This gear takes the wrist-bending drive of a robot round a right angle, 1:1, from a 24-tooth straight mitre gear of module 2.5. Measured from the point where the axes cross, its own shaft is 28.02 mm in diameter from 24.5 to 42 mm, with an 8 x 7 mm key sunk 4 mm; at 42 mm stands a 40 mm shoulder with a ball bearing's inner ring flush beside it. A smaller gear pair turns round the same point and reaches 23 mm from it. Everything lies in a 66 mm bore filled with grease. The peak is 30 N m, the speed up to 2,450 rpm, the backlash 0.12 mm; flanks can't be ground. The yearly number is 1,000.

A 1:1 right angle fixes 24 teeth on a 45° cone, 60 mm in pitch diameter at the back. The blank measures 63.5 mm, so it passes the 66 mm bore.

The front face is cut off 24 mm from the crossing point, 1 mm clear of the smaller pair. That leaves a tooth length of 6 x √2 = 8.5 mm. At the middle of the teeth the peak force is 30 / 0.027 = 1,110 N.

Behind the teeth a 46 mm hub reaches back to 42 mm. It bears on the shoulder and holds the bearing's inner ring. The 28 mm bore is a light press on the shaft, and the key takes the torque. About 3 mm of steel remains between keyway and tooth root at the front.

The gear is 16MnCr5, turned, with milled teeth, then case hardened and ground in the bore. Its teeth are cut 0.06 mm thin.

The part in CadQuery (millimetres):

```python
"""Large mitre gear. The axes cross at the origin, and the gear lies toward -z."""

import math
import cadquery as cq

EDGE_BREAK = 0.5
BACKLASH = 0.06
KEY_WIDTH, KEY_HEIGHT, KEY_DEPTH = 8, 7, 4  # DIN 6885; depth in the shaft
MITRE_MODULE = 2.5
LARGE_MITRE_TEETH = 24
LARGE_CONE = [(27, -33), (31.75, -28.25), (27, -24)]
HUB_DIAMETER = 46
BORE = 28
START, END = -42, -24


def polar(r, angle):
    return r * math.cos(math.radians(angle)), r * math.sin(math.radians(angle))


def half_tooth(module, teeth, r, backlash):
    """Half the angle of a 20 degree involute tooth at that radius."""
    pitch, pressure = module * teeth / 2, math.radians(20)
    roll = math.acos(min(1, pitch * math.cos(pressure) / r))
    return math.degrees((math.pi * module / 2 - backlash) / (2 * pitch) + math.tan(pressure) - pressure - math.tan(roll) + roll)


def mitre_gap(teeth):
    """Half the gap on the back cone as (across, height over the pitch cone): the root's middle, then the foot, middle and top of the flank."""
    virtual = teeth * math.sqrt(2)
    pitch = MITRE_MODULE * virtual / 2
    side = [polar(r, 180 / virtual - half_tooth(MITRE_MODULE, virtual, r, BACKLASH)) for r in (pitch + k * MITRE_MODULE for k in (-0.85, 0.15, 1.3))]
    return [(0, -1.35 * MITRE_MODULE)] + [(across, along - pitch) for along, across in side]


def gap_section(teeth, size):
    """The outline of a gap, square to the pitch cone, scaled from the apex."""
    r = MITRE_MODULE * teeth / 2 * size
    root, foot, middle, top = [(across * size, height * size) for across, height in mitre_gap(teeth)]
    return (
        cq.Workplane(cq.Plane(origin=(r, 0, -r), xDir=(0, 1, 0), normal=(1, 0, -1)))
        .moveTo(-foot[0], foot[1])
        .threePointArc(root, foot)
        .threePointArc(middle, top)
        .lineTo(-top[0], top[1])
        .threePointArc((-middle[0], middle[1]), (-foot[0], foot[1]))
        .close()
        .val()
    )


def mitre_gaps(teeth):
    """The gaps of a straight mitre gear; a tooth stands on +x."""
    gap = cq.Solid.makeLoft([gap_section(teeth, size) for size in (0.5, 1.08)], True)
    return cq.Compound.makeCompound(
        [gap.rotate(cq.Vector(0, 0, 0), cq.Vector(0, 0, 1), (k + 0.5) * 360 / teeth) for k in range(teeth)]
    )


# The turned blank, as (radius, z), with the edges at its two ends chamfered
blank = (
    cq.Workplane("XZ")
    .polyline([
        (HUB_DIAMETER / 2 - EDGE_BREAK, START),
        (HUB_DIAMETER / 2, START + EDGE_BREAK),
        (HUB_DIAMETER / 2, LARGE_CONE[0][1]),
        *LARGE_CONE,
        (BORE / 2 + EDGE_BREAK, END),
        (BORE / 2, END - EDGE_BREAK),
        (BORE / 2, START + EDGE_BREAK),
        (BORE / 2 + EDGE_BREAK, START),
    ])
    .close()
    .revolve(360, (0, 0), (0, 1))
)

keyway_top = BORE / 2 + KEY_HEIGHT - KEY_DEPTH + 0.3
keyway = cq.Workplane("XY", origin=(0, 0, START)).box(
    keyway_top, KEY_WIDTH, END - START, centered=(False, True, False)
)

result = blank.cut(mitre_gaps(LARGE_MITRE_TEETH)).cut(keyway)
```
